A communications satellite has two electronics boxes that drive its motors. This part is the open box that holds the boards.
- Datum: the middle of the mounting face, on a flat honeycomb wall.
- Wall: two M5 inserts at x = ±200. Room is 440 mm along x and 300 mm across.
- Boards: two, each 160 × 120 × 1.6 mm, centred at x = ±86, with M3 screws at ±72 and ±52 from each board's centre. Solder joints need 5 mm free underneath.
- Lid: 370 × 160 mm, its underside 30 mm above the wall, with M3 screws at x = ±150, y = ±76.
- Lid, boards and plugs weigh about 0.7 kg. Launch gives 20 g in any direction.
- Heat leaves through the wall.
- Eight are needed a year.

Eight a year don't pay for a casting tool, so the frame is milled from 6061-T6, which also carries the boards' heat to the wall. One open pocket, 354 × 144 mm and 27 mm deep, is cut from above and leaves a 3 mm floor. Its 8.5 mm corners let a 16 mm cutter run round without stopping, down to the tops of the bosses; below them a smaller one clears the 15.5 mm between bosses and end walls.

The walls are 8 mm thick because the lid's M3 threads stand in their middle, with 2.5 mm of metal on either side. Eight 7 mm bosses lift the boards 6 mm off the floor. Their threads are 5.5 mm deep, and the drill stops 2 mm above the mounting face.

A 6 mm foot runs out 30 mm past each end to the wall's screws and makes the part 430 mm long. The frame weighs about 1.2 kg, so at 20 g the whole box puts 1.9 kg × 196 m/s² / 2 = 190 N on each screw.

The part in build123d (millimetres):

```python
"""Drive frame."""

from collections import namedtuple
from build123d import *

Z = Vector(0, 0, 1)
ON_FLOOR = (Align.CENTER, Align.CENTER, Align.MIN)
PITCH = {3: 0.5, 4: 0.7, 5: 0.8, 6: 1.0, 8: 1.25, 10: 1.5, 16: 2.0}  # ISO metric coarse
CLEAR = {3: 3.4, 4: 4.5, 5: 5.5, 6: 6.6, 8: 9, 10: 11}  # ISO 273 medium
UNIT_SPAN, UNIT_FOOT, UNIT_EAR = 400, 6, 15
BOX_L = 370
BOX_W = 160
BOX_H = 30
BOX_WALL = 8
BOX_FLOOR = 3
BOX_BOSS = 6
BOX_CORNER, POCKET_CORNER, BOSS_D = 10, 8.5, 7
BOARD_X = 86
BOARD_HOLES = [(x, y) for x in (-72, 72) for y in (-52, 52)]
LID_SCREWS = [(x, y * (BOX_W - BOX_WALL) / 2) for x in (-150, 150) for y in (-1, 1)]


def frame(origin, z=Z, x=None):
    return Plane(origin, x_dir=x, z_dir=z).location


Drilling = namedtuple("Drilling", "at along d depth tap tap_depth")


def drilled(at, along, d, depth):
    return Drilling(Vector(at), Vector(along), d, depth, 0, 0)


def tapped(at, along, size, depth):
    return Drilling(Vector(at), Vector(along), size - PITCH[size], depth + 3 * PITCH[size], size, depth)


def bore(holes):
    """Cuts drilled and tapped holes from the part that is being built."""
    sizes = [(hole, *size) for hole in holes for size in [(hole.d, hole.depth)] + [(hole.tap, hole.tap_depth)] * bool(hole.tap)]
    if sizes:
        add([frame(hole.at - hole.along, hole.along) * Cylinder(d / 2, depth + 1, align=ON_FLOOR, mode=Mode.PRIVATE) for hole, d, depth in sizes], mode=Mode.SUBTRACT)


BOARD_Z = BOX_FLOOR + BOX_BOSS
BOSSES = [(s * BOARD_X + x, y) for s in (-1, 1) for x, y in BOARD_HOLES]
DRIVE_FRAME_HOLES = [tapped((x, y, BOARD_Z), -Z, 3, 5.5) for x, y in BOSSES] + [tapped((x, y, BOX_H), -Z, 3, 9) for x, y in LID_SCREWS]
DRIVE_FRAME_HOLES += [drilled((s * UNIT_SPAN / 2, 0, UNIT_FOOT), -Z, CLEAR[5], UNIT_FOOT + 1) for s in (-1, 1)]

with BuildPart() as part:
    with BuildSketch():
        RectangleRounded(UNIT_SPAN + 2 * UNIT_EAR, BOX_W, BOX_CORNER)
    extrude(amount=UNIT_FOOT)
    with BuildSketch():
        RectangleRounded(BOX_L, BOX_W, BOX_CORNER)
    extrude(amount=BOX_H)
    with BuildSketch(Plane.XY.offset(BOX_FLOOR)):
        RectangleRounded(BOX_L - 2 * BOX_WALL, BOX_W - 2 * BOX_WALL, POCKET_CORNER)
    extrude(amount=BOX_H, mode=Mode.SUBTRACT)
    with Locations(*BOSSES):
        Cylinder(BOSS_D / 2, BOARD_Z, align=ON_FLOOR)
    bore(DRIVE_FRAME_HOLES)

result = part.part
```
